At each fingertip of a powered glove, something must close the air bellows and pass its push into the cloth.

Datum: the cloth's upper face, midway between two holes.
- The holes are 3 mm across, 3.3 mm left and right of the datum. They pass through cloth squeezed to 1.4 mm and a plate 2.2 mm thick. The plate runs from 6 mm behind to 7 mm ahead, and its holes are countersunk to 4.2 mm below.
- The bellows ends in a 10.95 mm spigot of copolyester elastomer, 13 mm up, reaching 2.5 mm ahead. Its last fold begins 3.8 mm behind. A groove 1.2 mm wide runs round the spigot, and the spigot's last 0.7 mm is rounded off.
- The joint must be airtight from -80 to +120 kPa.
- The bellows pushes with 20 N and pulls with 13 N, 175,000 times a year.
- Room: 9 mm ahead, 20 mm wide and 24 mm high. The front gets knocked and must not catch.
- Yearly need: 3,000.

An airtight joint to a copolyester spigot is best welded, so the block is the same family in a hard injection grade, 72 Shore D. A blind socket takes the spigot 6 mm deep. Leaving out the spigot's groove and rounded end, about 140 mm² bond, and 20 N puts only 0.14 MPa on them.

The push acts 14 mm above the cloth's middle and tips the block forward with 280 N mm. I therefore run the foot 7 mm ahead of the studs. They then share 280 / 7 = 40 N, or 3.2 MPa in two studs of 2.8 mm. The pull is harder on them: it tips the block back with 13 × 14 = 182 N mm, and the foot ends 3.55 mm behind the studs, so they share 51 N, or 4.2 MPa. That is still low for this grade.

The outside is a closed arch on a 19 mm foot. Its face leans back toward the crown, and its edge is rounded R3 so that it slides off a sleeve.

Under the socket a pocket opens to the rear, which avoids a thick lump. Socket and pocket both draw rearward, so one mould half forms them. The studs are moulded straight and heat-staked into the plate.

The part in build123d (millimetres):

```python
"""Tip block, drawn as staked. For the straight studs as moulded, set staked = False."""

import math
from build123d import *

CLIP_W = 7.5
AXIS_H = 13                     # bellows axis above the cloth
NECK_D = 12
BELLOWS_WALL = 0.5
NECK_BORE = NECK_D - 2 * BELLOWS_WALL
BAND_D = 16.5
FOOT_W = 19
CLIP_WALL = 1.6
BLOCK_TOE, BLOCK_BROW, BLOCK_ROUND = 7, 5, 3        # the tip block's face, before its studs at foot and crown, and the radius round it
STUD_D = 2.8
STUD_X = 3.3
HEAD_D, HEAD_H = 4.2, 0.7                   # staked head, flush with its plate
TIP_PLATE_T = 2.2
STUDS = [(-STUD_X, 0), (STUD_X, 0)]
SPIGOT_END = 2.5
DRAFT = 0.6
CLOTH_T = 2
SQUEEZE = 0.6                                   # what staking takes out of the cloth's foam
PLATE_DEPTH = CLOTH_T - SQUEEZE


def polar(radius, degrees):
    """A point of the arch's profile, so many degrees from the crown toward -x."""
    return Vector(0, AXIS_H) + Vector(0, radius).rotate(Axis.Z, degrees)


def flank(radius):
    """How far from the crown a band runs out into the straight side of its foot."""
    return math.degrees(math.atan2(AXIS_H, FOOT_W / 2) - math.acos(radius / math.hypot(AXIS_H, FOOT_W / 2))) + 90


def upright(sketch, ahead=0):
    """A profile stood across the digit, facing its tip."""
    face = sketch.face()
    return Plane.XZ.offset(ahead) * (face if face.normal_at().Z > 0 else -face)


def studs(places, plate_t, staked):
    length, head = PLATE_DEPTH + plate_t, HEAD_H * (HEAD_D ** 2 + HEAD_D * STUD_D + STUD_D ** 2) / (3 * STUD_D ** 2)
    with BuildPart() as pins:
        with Locations(*((x, y, 0.5) for x, y in places)):
            Cylinder(STUD_D / 2, 0.5 + length + (0 if staked else head - HEAD_H), align=(Align.CENTER, Align.CENTER, Align.MAX))
        if staked:
            with Locations(*((x, y, -length) for x, y in places)):
                Cone(HEAD_D / 2, STUD_D / 2, HEAD_H, align=(Align.CENTER, Align.CENTER, Align.MIN))
    return pins.part


def block_core():
    """The pocket under a tip block's socket."""
    foot, top = FOOT_W / 2 - CLIP_WALL, BAND_D / 2 - CLIP_WALL
    with BuildSketch() as core:
        Polygon((-foot, CLIP_WALL), (foot, CLIP_WALL), (top, AXIS_H), (-top, AXIS_H), align=None)
        with Locations((0, AXIS_H)):
            Circle(NECK_BORE / 2 + CLIP_WALL, mode=Mode.SUBTRACT)
        fillet(core.vertices(), 0.4)
    return core.sketch


staked = True

r, foot, side, rear = BAND_D / 2, FOOT_W / 2, flank(BAND_D / 2), CLIP_W / 2 - 0.2
with BuildSketch() as profile:
    with BuildLine():
        Polyline(polar(r, -side), (foot, 0), (-foot, 0), polar(r, side))
        ThreePointArc(polar(r, side), polar(r, 0), polar(r, -side))
    make_face()
core = block_core()
face, pins = Plane((0, -BLOCK_TOE, 0), z_dir=(0, AXIS_H + r, BLOCK_BROW - BLOCK_TOE)), studs(STUDS, TIP_PLATE_T, staked)
with BuildPart() as block:
    extrude(upright(profile), BLOCK_TOE + 1, taper=DRAFT)
    split(bisect_by=face)
    fillet(block.faces().sort_by(Axis.Y)[0].edges().sort_by(Axis.Z)[1:], BLOCK_ROUND)
    extrude(-upright(profile), rear, taper=DRAFT)
    extrude(upright(core, -rear), rear + BLOCK_TOE - BLOCK_ROUND, taper=1, mode=Mode.SUBTRACT)
    with Locations(Pos(0, rear, AXIS_H) * Rot(X=90)):
        Cone(NECK_BORE / 2 + 0.06, NECK_BORE / 2 - 0.02, rear + SPIGOT_END + 0.2, align=(Align.CENTER, Align.CENTER, Align.MIN), mode=Mode.SUBTRACT)
    add(pins)

result = block.part
```
